Each long side of a generator set's base tank is a channel of 5 mm steel that opens outward, with flanges 100 mm deep and 635 mm apart inside, and inside bend radii of 5 mm. The lower flange rests on the pad and the upper one carries the enclosure's wall; ten of these parts on each side, 125 to 635 mm apart, must keep both flanges square to the web. The worst load comes on the lorry, where a support 300 mm long bears about 20 kN under two of them, at worst at the flange's outer edge. Nothing may stand out past the flanges, and the place is open to rain. Yearly need: 8000.

Left alone, 300 mm of 5 mm flange with 20 kN at its edge would see 20,000 × 100 / 1250 mm³ = 1600 MPa, and S235 yields at 235. A plate standing between the flanges takes that moment into the web over its whole height, where the stress is about 2 MPa.

I cut it by laser from 8 mm S235, to be welded in and painted with the tank. It is 635 mm high to touch both flanges and 96 mm wide, so it ends 4 mm behind their edges and leaves nothing to catch. The two corners at the web are cut off by 12 mm. Square ones would foul the channel's 5 mm bends and hold the plate off the web.

The model, in build123d:

```python
"""Tank rib."""

from build123d import *

def about(middle, size):
    return middle - size / 2, middle + size / 2


X = Vector(1, 0, 0)
Y = Vector(0, 1, 0)
RELIEF = 4.5
TANK_Z, TANK_T, TANK_FLANGE = (80, 725), 5, 100
RIB_T = 8
SNIPE = 12


def across(axis, at=0):
    """The sketch plane square to an axis. Its points are (y, z) for X, (x, z) for Y and (x, y) for Z."""
    return Plane.YZ.offset(at) if axis == X else Plane.XZ.offset(-at) if axis == Y else Plane.XY.offset(at)


def outline(corners):
    """A polygon; a third number rounds that corner."""
    with BuildSketch() as sketch:
        Polygon(*[corner[:2] for corner in corners], align=None)
        for u, v, radius in (corner for corner in corners if len(corner) > 2 and corner[2]):
            fillet(sketch.vertices().sort_by_distance((u, v, 0))[0], radius)
    return sketch.sketch


def prism(axis, span, corners, mode=Mode.ADD, spots=((0, 0),)):
    section = outline(corners).face()
    extrude([across(axis, span[0]) * Pos(*spot) * section for spot in spots], amount=span[1] - span[0], dir=axis, mode=mode)


def inset(span, margin=RELIEF):
    return span[0] + margin, span[1] - margin


def rib_back():
    """The edge that fits into a tank side, sniped at the bends."""
    low, high = inset(TANK_Z, TANK_T)
    return [(4, low), (TANK_FLANGE - SNIPE, low), (TANK_FLANGE, low + SNIPE), (TANK_FLANGE, high - SNIPE), (TANK_FLANGE - SNIPE, high), (4, high)]


with BuildPart() as rib:
    prism(X, about(0, RIB_T), rib_back())

result = rib.part
```
